Before each run four nozzles are primed, and the first hot agar has to be caught and led to a drain. Design the tray for this; 50 a year.

Datum: chamber floor z = 0, x from the housing's left side, y from its front.

- Nozzle mouths at x 120, 226, 332 and 438, y 50, about z 53.
- The tray lies loose on two level islands, each 14 wide, at x 159 and 371, from y 32 to 82. The floor between them is recessed.
- Floor drain at (265, 34).
- A bar fills y 3–15 in front. Lifting pads start at y 95. A shuttle passes above z 30.
- It comes out by a front opening from x 77 to 459. The bar carries the nozzles and is held by two thumb screws; it is taken out first.

Agar sets in every crack. The tray is lifted out by hand and washed hot.

Set agar decides how this is made. A folded tray has corner seams to seal, so I mill it in one piece from aluminium plate and anodise it. At 50 a year that needs no tooling.

It measures 356 × 68 × 18 mm and lies over x 98–454, y 20–88. The outer nozzles are then 22 and 16 mm inside its ends. It clears the bar by 5 mm, the pads by 7 mm and the shuttle by 12 mm, and it fits the front opening. Its middle lies between the two islands, so it rests without rocking.

Walls and floor are 2 mm. The upright inside corners have a 7 mm radius, which a stout cutter leaves and a sponge reaches.

A 12 mm outlet sits right over the floor drain, so a long priming doesn't fill the tray. The floor is flat, so a thin film stays behind and must be rinsed out.

The part in OpenSCAD (millimetres):

```openscad
// Waste tray. Catches the priming dose and leads it to the drain.
//
// The origin is the tray's lower front left corner, which lies at x 98, y 20, z 0 from the brief's datum.

$fn = 96;

eps = 0.01;

mid_x = 265;
drain_y = 34;
tray = [356, 68, 18];
tray_at = [98, 20];
tray_wall = 2;
tray_r = 9;
tray_outlet = 12;

tray_drain = [mid_x - tray_at[0], drain_y - tray_at[1]];

// A rectangle with round corners between the limits u and v.
module plate(u, v, z0, z1, radius) {
    translate([u[0], v[0], z0])
        linear_extrude(z1 - z0)
            offset(r = radius)
                translate([radius, radius])
                    square([u[1] - u[0] - 2 * radius, v[1] - v[0] - 2 * radius]);
}

length = tray[0];
width = tray[1];
h = tray[2];

difference() {
    plate([0, length], [0, width], 0, h, tray_r);
    plate([tray_wall, length - tray_wall], [tray_wall, width - tray_wall],
          tray_wall, h + eps, tray_r - tray_wall);
    translate([tray_drain[0], tray_drain[1], -eps])
        cylinder(d = tray_outlet, h = tray_wall + 2 * eps);
}
```
